- Job: spread the light of an LED strip at a rounded corner of a mobile robot, so that people see one even C.
- Datum: a line from the robot's middle, where the fascia's 475 mm radius has its centre, square to the corner, 37° from the robot's long axis; u runs along the corner, positive outboard; z is height above the floor.
- Neighbour: a plastic fascia with a 475 mm radius at z 63, leaning inward 2° going up. From u 71 outboard it turns through a 40 mm corner radius.
- Light leaves by three 8 mm slots: level at z 82.5 and 201.5, from u -73 to 71; upright from u 75 to 83, z 101 to 183.
- Keep clear a button window: u -58 to 54, z 115 to 177.
- The fascia ends at z 63 and 214.
- Knocks from trolleys and parcels.
- 800 a year.

The lens has to follow a leaning cylinder and a 40 mm corner radius. Flat sheet could be sprung round the first, but 2 mm polycarbonate wants a radius of 200 mm or more when it is bent cold, so the corner would need hot bending. At 800 a year a mould is reasonable. Opal polycarbonate scatters the light and stands knocks.

It is a 2 mm shell that follows the fascia with 0.15 mm left for adhesive. The arms are 15 mm high and cover the level slots by 3.5 mm above and below. The back bar is 25 mm wide and wraps the corner radius. The C opens toward the robot's middle and leaves the button window free by 17 mm or more. Its tips run 5 mm past the slots.

All edges run parallel to one direction, square to the corner, so the mould opens in a straight pull. The outer corners have a 14 mm radius and the tips 3 mm.

Through three separate slots, people see three bars of light and not one C. The slots stop 17 mm short of each other at both corners of the C, and a 2 mm lens that lies on the dark fascia cannot carry the light that far. So the slots must be joined before the lens is made, and until then the job isn't met. The fascia's designer is asked to join them round both corners, 8 mm wide on a centre radius of 20 mm, the radius on which the LED strip behind them bends. The lens covers them there by 3.5 mm or more. Its adhesive then ties the fascia together across the slot, so it must run unbroken along both sides.

The model, in CadQuery:

```python
"""Right lens.

It is drawn where it stands on the robot: the origin lies on the floor under the robot's middle, y runs along the long axis and z points up.
The line u = 0 leaves the origin 37 degrees from -y, toward +x.
"""

import math
import cadquery as cq

BASE_R, BASE_W, CORNER_R = 475, 702, 40
SKIN_Z = 63
SKIN_DRAFT = 2
CROWN_Z = 265
CORNER_ANGLE = 37  # between the long axis and the line square to the corner; LIGHT_U runs along the corner, LIGHT_Z is height
LIGHT_U, LIGHT_Z, LIGHT_ARM, LIGHT_BAR = (-78, 96), (75, 209), 15, 25
LENS_T, GLUE = 2, 0.15
FLOOR_Z = 25
PANEL_R = 450


def sin(degrees):
    return math.sin(math.radians(degrees))


def cos(degrees):
    return math.cos(math.radians(degrees))


def tan(degrees):
    return math.tan(math.radians(degrees))


def plan(inset, z):
    """The base's outline, a circle with two flats, so far inside the skin at this height."""
    inset += (z - SKIN_Z) * tan(SKIN_DRAFT)
    return (
        cq.Sketch()
        .circle(BASE_R - inset)
        .rect(BASE_W - 2 * inset, 3 * BASE_R, mode="i")
        .vertices()
        .fillet(CORNER_R - inset)
    )


def skin(inset=0.0):
    """The drafted walls of the base, or what lies inset within them."""
    return (
        cq.Workplane("XY", origin=(0, 0, FLOOR_Z))
        .placeSketch(plan(inset, FLOOR_Z))
        .extrude(CROWN_Z, taper=SKIN_DRAFT)
    )


def corner_plane(radius):
    """An upright plane across the right corner of the robot's -y end, facing out."""
    out = cq.Vector(sin(CORNER_ANGLE), -cos(CORNER_ANGLE), 0)
    return cq.Plane(origin=out * radius, xDir=(cos(CORNER_ANGLE), sin(CORNER_ANGLE), 0), normal=out)


def light_outline():
    """The C of a corner light, open toward the middle."""
    (tip, back), (low, high) = LIGHT_U, LIGHT_Z
    return (
        cq.Sketch()
        .polygon([
            (tip, low),
            (back, low),
            (back, high),
            (tip, high),
            (tip, high - LIGHT_ARM),
            (back - LIGHT_BAR, high - LIGHT_ARM),
            (back - LIGHT_BAR, low + LIGHT_ARM),
            (tip, low + LIGHT_ARM),
            (tip, low),
        ])
        .vertices("not <X")
        .fillet(14)
        .reset()
        .vertices("<X")
        .fillet(3)
        .reset()
    )


lens = (
    cq.Workplane(corner_plane(PANEL_R - 30))
    .placeSketch(light_outline())
    .extrude(70)
    .intersect(skin(-GLUE - LENS_T))
    .cut(skin(-GLUE))
)

result = lens
```
